Design the conductor that carries current from a breaker's upper terminal, through the lid of a vacuum interrupter, to the fixed contact. Depths are measured down from the terminal's face.

- **Terminal:** a silvered flat 33 mm wide. An M12 screw on the axis pulls the stem against it with 27 kN.
- **Thread:** a separate stainless M12 insert, 15.9 mm round, lies from 0.2 to 28 mm deep.
- **Lid:** 1 mm sheet with a 36 mm hole, outer face 10.5 mm deep. The stem goes in from above, and the joint is vacuum-tight.
- **Contact cup:** its back is 63 mm deep and has a 20 mm hole through a 5 mm floor. A support tube of 20 mm bore follows.
- **Current:** 1250 A, and 31.5 kA for 4 s. The contacts press with 3.1 kN.
- **Making:** joined in a furnace at about 800 °C. 6,000 a year.

The stem is conductor, vacuum seal and strut in one, turned from oxygen-free copper bar, which suits brazing and vacuum.

The shank is 28 mm round. Its tightest section is beside the insert's 16 mm bore, where 616 - 201 = 415 mm² of copper remains. That gives 1250 / 415 = 3.0 A/mm². The bore is there because the furnace leaves copper too soft to hold a thread at 27 kN.

The head is 44 mm across. It bears on the terminal and overlaps the lid's hole by 4 mm all round, as a land for braze. Below it a 35.9 mm neck fills the hole.

The lower end widens again to 35.9 mm, the most that passes through the lid, and gives the cup a broad brazed seat. A spigot 19.9 mm round and 6.5 mm long goes through the cup's floor and 1.5 mm into the support tube, so it centres both. After brazing, the terminal end is silver-plated.

The model, in build123d:

```python
"""Fixed stem."""

import math
from build123d import *

GAP = 9
BOTTLE_Z = 326
ENVELOPE_L = 70
SHIELD_RING_T = 0.5
CAP_H = 13
BOTTLE_H = 2 * ENVELOPE_L + SHIELD_RING_T
STEM_D = 28
NECK_D = 36
SPIGOT_D = 20
SEAT_R = 22
SEAT_Z = 490
CONTACT_Z = 394
DISC_T = 4
CUP_H = 20
CUP_FLOOR = 5
SPIGOT_L = CUP_FLOOR + 1.5
STEM_BORE = 16
STEM_BORE_L = 28
LEAD_IN = 0.5
CUT = Mode.SUBTRACT
UP = (Align.CENTER, Align.CENTER, Align.MIN)


def outline(points):
    """A face through corners (u, v) or (u, v, radius)."""
    corners = []
    for before, here, after in zip(points[-1:] + points[:-1], points, points[1:] + points[:1]):
        p = Vector(here[:2])
        if len(here) < 3:
            corners.append((p, None, p))
            continue
        a, b = (Vector(before[:2]) - p).normalized(), (Vector(after[:2]) - p).normalized()
        half = math.acos(a.dot(b)) / 2
        run = here[2] / math.tan(half)
        corners.append((p + a * run, p + (a + b).normalized() * here[2] * (1 / math.sin(half) - 1), p + b * run))
    edges = []
    for (start, middle, end), following in zip(corners, corners[1:] + corners[:1]):
        if middle is not None:
            edges.append(Edge.make_three_point_arc(start, middle, end))
        if (following[0] - end).length > 1e-6:
            edges.append(Edge.make_line(end, following[0]))
    return Face(Wire(edges))


def turned(points, mode=Mode.ADD, on=Plane.XY):
    """Revolves corners (radius, height) about the normal of a plane."""
    revolve(on * (Plane.XZ * outline(points)), Axis(on.origin, on.z_dir), mode=mode)


def disc(d, start, end, *places, mode=Mode.ADD, on=Plane.XY):
    with Locations(*[on.location * Pos(u, v, start) for u, v in places or [(0, 0)]]):
        Cylinder(d / 2, end - start, align=UP, mode=mode)


cap, cup = BOTTLE_Z + BOTTLE_H + CAP_H - SEAT_Z, CONTACT_Z + GAP + DISC_T + CUP_H - SEAT_Z
neck, spigot = (NECK_D - 0.1) / 2, (SPIGOT_D - 0.1) / 2
with BuildPart() as part:
    turned([(0, cup - SPIGOT_L), (spigot - LEAD_IN, cup - SPIGOT_L), (spigot, cup - SPIGOT_L + LEAD_IN), (spigot, cup), (neck, cup), (neck, cup + 4), (STEM_D / 2, cup + 8), (STEM_D / 2, cap - 9), (neck, cap - 5), (neck, cap), (SEAT_R, cap), (SEAT_R, 0), (0, 0)])
    disc(STEM_BORE, -STEM_BORE_L, 0, mode=CUT)

result = part.part
```
